A robot's carriage runs on two box beams, each 150 wide, 200 high and 3,200 mm long, made from two halves that meet on the middle plane and are welded. Design a half that can be used in any of three positions, either end first.

From the beam's middle, supports lie at ±1,525. The carriage brings 4.8 kN to each beam, and the sag should stay below 1 mm. The mating half will have your wall thickness. A rail seat is welded along the top.

A drive cable and a thinner lead run inside one beam and come out through its side, 1,480 from the middle and at mid-height, through a grommet for a 40 mm hole.

The hall has coolant mist. We build 20 robots a year, so 60 of these.

Use in three positions asks for a symmetrical part. The shell is a plain channel with a 40 mm cable hole at both ends, 1,480 mm either side of the middle, although only one hole carries cables. One drawing and one bending set-up then cover all 60 a year.

It is laser-cut from 6 mm S235 and bent with an 8 mm inside radius, with a 200 mm web and flanges reaching 75 mm to the seam. Two such halves give a second moment of area of about 2.25e7 mm⁴. With the whole load at mid-span the beam sags 4,800 x 3,050³ / (48 x 210,000 x 2.25e7) = 0.6 mm, and the bending stress is about 16 MPa, or 18 MPa across the drain holes.

The web also has two windows of 170 x 75 mm, 290 mm either side of the middle. Coolant mist gets in through them and through the spare cable holes, and without a drain coolant would gather on the lower flange at mid-span and rust it. Either flange may lie below, so each has a 10 mm drain hole at mid-length, 40 mm from the web's outer face (the rail seat covers the upper one). The weld along the seam can hold coolant back on one side, so the designer of the fourth half is asked for the same two holes. The welded beam is painted inside as well as outside, with a spray lance through the windows.

CAD program (CadQuery, mm):

```python
"""Beam shell, lying on its web: x runs along the beam from its middle, y is the beam's height from mid-height, and z runs from the web's outer face to the seam."""

import cadquery as cq

WINDOW_R = 8
BEAM_L = 3200
BEAM_W = 150
BEAM_H = 200
BEAM_T = 6
BEAM_R = 8
BEAM_WINDOW = (170, 75)
BEAM_WINDOW_X = 290
BEAM_PORT = 40
BEAM_PORT_X = 1480
BEAM_DRAIN = (10, 40)  # diameter, and distance from the web's outer face
FLOOR = (True, True, False)


def channel(length, width, depth, t, r):
    """A bent channel along x: its web lies on z = 0."""
    outside = cq.Workplane("XY").box(length, width, depth, centered=FLOOR).edges("|X and <Z").fillet(r + t)
    inside = (
        cq.Workplane("XY", origin=(0, 0, t))
        .box(length, width - 2 * t, depth - t, centered=FLOOR)
        .edges("|X and <Z")
        .fillet(r)
    )
    return outside.cut(inside)


windows = (
    cq.Workplane("XY")
    .pushPoints([(-BEAM_WINDOW_X, 0), (BEAM_WINDOW_X, 0)])
    .box(*BEAM_WINDOW, BEAM_T, centered=FLOOR)
    .edges("|Z")
    .fillet(WINDOW_R)
)
# cable ports
ports = (
    cq.Workplane("XY")
    .pushPoints([(-BEAM_PORT_X, 0), (BEAM_PORT_X, 0)])
    .circle(BEAM_PORT / 2)
    .extrude(BEAM_T)
)
# drains, through both flanges
drains = (
    cq.Workplane("XZ", origin=(0, 0, BEAM_DRAIN[1]))
    .circle(BEAM_DRAIN[0] / 2)
    .extrude(BEAM_H / 2, both=True)
)

shell = channel(BEAM_L, BEAM_H, BEAM_W / 2, BEAM_T, BEAM_R).cut(windows).cut(ports).cut(drains)

result = shell
```
